One frame per pod holds a toy quadcopter's motor and rotor in mesh; 400,000 a year. Datum: rotor axis, z up from the shells' seam, angles from outboard, mm.

- Two bushes, 4 outside and 2 long, chamfered at 45° to end faces of 3.2, centred at z −3.4 and 13.2.
- A 7 × 20 motor, shaft down, 13.8 inboard, front face at z −4.5. Its 4.8 pinion passes down through the frame. It sheds 1.4 W to air.
- A gear wheel of radius 12.2 below z −6.2; its hub reaches z −4.5.
- Lower shell: ledges at z −3.2, radius 12.9 to 13.6, at 0 and ±100°; hooks at ±31° catching at z −1.5; ledges at z −5.3, 3.6 to 4.9 from the motor axis.
- Upper shell: a 5.7 bore on the axis at z 14; 1.4 screws at radius 11.8, ±123°, under a face at z 4.1.

Lift is 0.44 N and rotor torque 8 mN m. Damp and 40 °C may open the gear centres by 0.15 at most.

The gear centres decide the material. Glass-filled nylon grows by roughly 0.1% each from damp and from the motor's heat, so 13.8 mm moves about 0.03 mm. Injection moulding forms the motor's socket and the upper bush seat from the same mould half.

A ring of 13.5 mm radius, 1.6 mm high, lies on the shell's ledges under the hooks. Six 0.9 mm spokes join it and the motor's socket to the bearing tube, and air passes between them. The tube is 5.5 mm at the top, which leaves 0.77 mm round the upper bush. The seats are 3.96 mm, a light press, and end in shoulders. The tube's bore is 3 mm at its top and narrows to 2.7 mm at the lower seat, so both shoulders stop the bushes by their 3.2 mm end faces. A bore of 3.5 mm at the top would meet the upper bush on its chamfer, and a bush pressed home would sink 0.15 mm too far, to z 13.05.

The socket is bored to 7.8 mm, but four straight ribs grip the can with 0.05 mm of interference. Cooling air runs down between them. The motor stands on four feet round a 5.2 mm hole that passes the pinion.

Two 3 mm bosses rise to the upper shell's screws and tie the two shells together through this piece.

The model, in build123d:

```python
"""Carrier."""

import math
from build123d import *

WALL = 0.9
DRAFT = 0.6
PRESS = 0.05
FIRM = 0.04
LEAD_IN = 0.5
SMALL_PILOT_D = 1.1
SMALL_CLEAR_D = 1.6
SMALL_BOSS_D = 3
CUP_Z = -9.5
NECK_TOP = 14
NOTCH_ANGLE = 123
NOTCH_R = 11.8
NOTCH_Z = 5
MODULE = 0.4
PINION_TEETH = 9
WHEEL_TEETH = 60
CENTRES = MODULE * (PINION_TEETH + WHEEL_TEETH) / 2
MOTOR_D = 7
MOTOR_Z = -4.5
BUSH_D = 4
BUSH_L = 2
BUSH_PROUD = 0.2
TUBE_D, TUBE_BORE, TUBE_Z = 5.5, 3, -4.2  # the bore is narrower than the bushes' 3.2 end faces, which stop on its shoulders
RING_R, RING_W, RING_Z, RING_H, SPOKE_W, SPOKE_ANGLES = 13.5, 0.9, -3.2, 1.6, 0.9, (0, 62, 123, 180, -123, -62)
SOCKET_D, SOCKET_BORE, SOCKET_TOP, SOCKET_RIB_R, SOCKET_FLOOR, SOCKET_HOLE = 9.6, 7.8, 3, 0.6, 0.8, 5.2
SOCKET_Z = MOTOR_Z - SOCKET_FLOOR
NOTCHES = [Rot(0, 0, side * NOTCH_ANGLE) * Pos(NOTCH_R, 0) for side in (1, -1)]


def lean(height, draft=DRAFT):
    return abs(height) * math.tan(math.radians(draft))


def post(d, z0, z1, draft=DRAFT):
    """A round boss or core pin, d across at z0, narrowing toward z1 (widening, if the draft is negative)."""
    plane = Plane((0, 0, z0), x_dir=(1, 0, 0), z_dir=(0, 0, z1 - z0))
    if not draft:
        return Solid.make_cylinder(d / 2, abs(z1 - z0), plane)
    return Solid.make_cone(d / 2, d / 2 - lean(z1 - z0, draft), abs(z1 - z0), plane)


def slab(x0, x1, y0, y1, z0, z1, draft=DRAFT):
    """A rib or pocket with these sides at z0, narrowing toward z1 (widening, if the draft is negative)."""
    (x0, x1), (y0, y1), e = sorted((x0, x1)), sorted((y0, y1)), lean(z1 - z0, draft)
    near = [(x0, y0, z0), (x1, y0, z0), (x1, y1, z0), (x0, y1, z0)]
    far = [(x0 + e, y0 + e, z1), (x1 - e, y0 + e, z1), (x1 - e, y1 - e, z1), (x0 + e, y1 - e, z1)]
    sides = [[near[k - 1], near[k], far[k], far[k - 1]] for k in range(4)]
    return sewn([Face(Wire.make_polygon(corners)) for corners in (near, far, *sides)])


def sewn(faces):
    return Solid(Shell(faces)).fix()


def end_edges(shape, axis, k):
    return shape.faces().sort_by(axis)[k].edges()


BUSH_ZS = (TUBE_Z - BUSH_PROUD, NECK_TOP + BUSH_PROUD - BUSH_L)


def carrier_bores():
    """What the upper half of the mould cores out: the motor's socket, the upper bush's seat and the tube's bore."""
    with BuildPart(mode=Mode.PRIVATE) as socket:  # four straight ribs grip the can, which stands on their feet; air passes between them
        add(post(SOCKET_BORE, SOCKET_Z, SOCKET_TOP + 1, -DRAFT))
        with PolarLocations((MOTOR_D - PRESS) / 2 + SOCKET_RIB_R, 4, 45):
            add([post(2 * SOCKET_RIB_R, SOCKET_Z, SOCKET_TOP - 1, 0), post(2 * SOCKET_RIB_R, SOCKET_TOP - 1, SOCKET_TOP, 20)], mode=Mode.SUBTRACT)
        with PolarLocations(0, 4, 45):
            add(slab(SOCKET_HOLE / 2, SOCKET_D / 2, -0.9, 0.9, SOCKET_Z, MOTOR_Z, 0), mode=Mode.SUBTRACT)
    return [Pos(-CENTRES, 0) * socket.part, post(BUSH_D - FIRM, BUSH_ZS[1], NECK_TOP + 1, 0), post(TUBE_BORE, BUSH_ZS[1], BUSH_ZS[0] + BUSH_L)]


with BuildPart() as carrier:
    with BuildSketch(Plane.XY.offset(RING_Z)):
        Circle(RING_R)
        Circle(RING_R - RING_W, mode=Mode.SUBTRACT)
        for angle in SPOKE_ANGLES:
            Rectangle(RING_R - RING_W / 2, SPOKE_W, rotation=angle, align=(Align.MIN, Align.CENTER))
    extrude(amount=RING_H)
    foot = TUBE_D + 2 * lean(NECK_TOP - RING_Z)
    add([post(foot, RING_Z, NECK_TOP), post(foot, RING_Z, TUBE_Z)])
    chamfer(end_edges(carrier, Axis.Z, -1), 0.3)
    with Locations((-CENTRES, 0)):
        add([post(SOCKET_D, RING_Z, SOCKET_TOP), post(SOCKET_D, RING_Z, SOCKET_Z)])
    with Locations(*NOTCHES):
        add(post(SMALL_BOSS_D, RING_Z, NOTCH_Z - WALL))
        add(post(SMALL_PILOT_D, NOTCH_Z, RING_Z + WALL, 0), mode=Mode.SUBTRACT)
        add(post(SMALL_CLEAR_D, NOTCH_Z - WALL, NOTCH_Z - WALL - LEAD_IN, 30), mode=Mode.SUBTRACT)
    for bore in carrier_bores():
        add(bore, mode=Mode.SUBTRACT)
    add(post(BUSH_D - FIRM, BUSH_ZS[0] + BUSH_L, CUP_Z, 0), mode=Mode.SUBTRACT)
    add(post(BUSH_D + 0.3, NECK_TOP, NECK_TOP - 0.4, 30), mode=Mode.SUBTRACT)
    add(post(BUSH_D + 0.3, TUBE_Z, TUBE_Z + 0.4, 30), mode=Mode.SUBTRACT)

result = carrier.part
```
